A drone's spray boom starts at the middle of its landing skid. This bracket joins the two.

- Datum: the skid's axis. The skid is a level aluminium tube, 22 mm across with a 1 mm wall, and may not be drilled.
- The boom is a 16 mm tube that crosses the skid at a right angle in plan and rises outward at 15°. Its axis passes 47 mm from the datum.
- The boom must lift out upward for transport. A separate cap holds it down with two M4 screws, one on each side, 25 mm apart.
- At 2 g the boom pushes 40 N along its own axis.
- It meets mud and pesticide. 400 are needed a year.

A skid that can't be drilled means a welded foot, so I mill the post from weldable 6061-T6, 16 mm thick, from one outline. The foot is hollowed to the skid's 11 mm radius. That also supplies the 15°: the post is square to the boom and is simply turned on the round skid before welding.

The load is small. 40 N x 36 mm on about 700 mm³ at the foot is 2 MPa, so clamping and welding set the shape. The head is 34 mm wide to hold two M4 threads, 10 mm deep, beside a half-round seat. It stops 0.5 mm short of the boom's axis, so the cap can squeeze.

The foot narrows to 20 mm and has a 12.5 mm bore. That leaves 1.75 mm at its thinnest, closer to the skid's 1 mm wall, so the skid needn't be overheated to melt the post. The bore opens into a 14 mm cross hole and traps no air. But left empty it can't drain: the skid closes it below the hole, and this cup would hold about 0.6 ml of pesticide and mud against the weld. So once post and skid are welded and painted, I have the cup filled with epoxy up to the hole's lower edge, 6 mm above the skid. That takes 0.8 ml, poured and set with the post held upright. Back at its 15° lean, the epoxy's top slopes inboard and sheds what lands on it through the hole.

The model, in FreeCAD:

```python
"""Boom post. The origin lies on the boom's axis, 47 mm from the skid's; x runs along the boom, y along the skid, and z away from the skid."""

import FreeCAD as App
import Part
from FreeCAD import Vector

CLAMP_SPLIT = 1
LEG_D = 22
BOOM_D = 16
POST_H = 47
POST_T = 16
POST_W = 34
POST_FOOT_W = 20
POST_FOOT = 39
POST_SCREWS = 25
POST_THREAD = 10
POST_WINDOW = (14, -23)
POST_BORE = 12.5
X = Vector(1, 0, 0)
Y = Vector(0, 1, 0)


def tapped_hole(d, core, depth):
    """A blind thread below z = 0, drilled 3 deeper."""
    thread = Part.makeCylinder(d / 2, depth, Vector(0, 0, -depth))
    drill = Part.makeCylinder(core / 2, 3, Vector(0, 0, -depth - 3))
    tip = Part.makeCone(0, core / 2, 0.3 * core, Vector(0, 0, -depth - 3 - 0.3 * core))
    return thread.multiFuse([drill, tip])


def post_outline():
    side = [(POST_FOOT_W / 2, -POST_FOOT), (POST_W / 2, -BOOM_D), (POST_W / 2, -CLAMP_SPLIT / 2)]
    points = [Vector(-POST_T / 2, y, z) for y, z in side + [(-y, z) for y, z in side[::-1]]]
    return Part.Face(Part.makePolygon(points + points[:1]))


post = post_outline().extrude(X * POST_T)
post = post.cut(Part.makeCylinder(BOOM_D / 2, POST_T, Vector(-POST_T / 2, 0, 0), X))
post = post.cut(Part.makeCylinder(POST_WINDOW[0] / 2, POST_T, Vector(-POST_T / 2, 0, POST_WINDOW[1]), X))
post = post.cut(Part.makeCylinder(LEG_D / 2, POST_W, Vector(0, -POST_W / 2, -POST_H), Y))
# a hollow foot welds to the thin skid; after painting, epoxy fills it up to the cross hole
post = post.cut(Part.makeCylinder(POST_BORE / 2, POST_H, Vector(0, 0, POST_WINDOW[1] - POST_H)))
for y in (-POST_SCREWS / 2, POST_SCREWS / 2):
    post = post.cut(tapped_hole(4, 3.3, POST_THREAD).translated(Vector(0, y, -CLAMP_SPLIT / 2)))

result = post.removeSplitter()
Part.show(result)
```
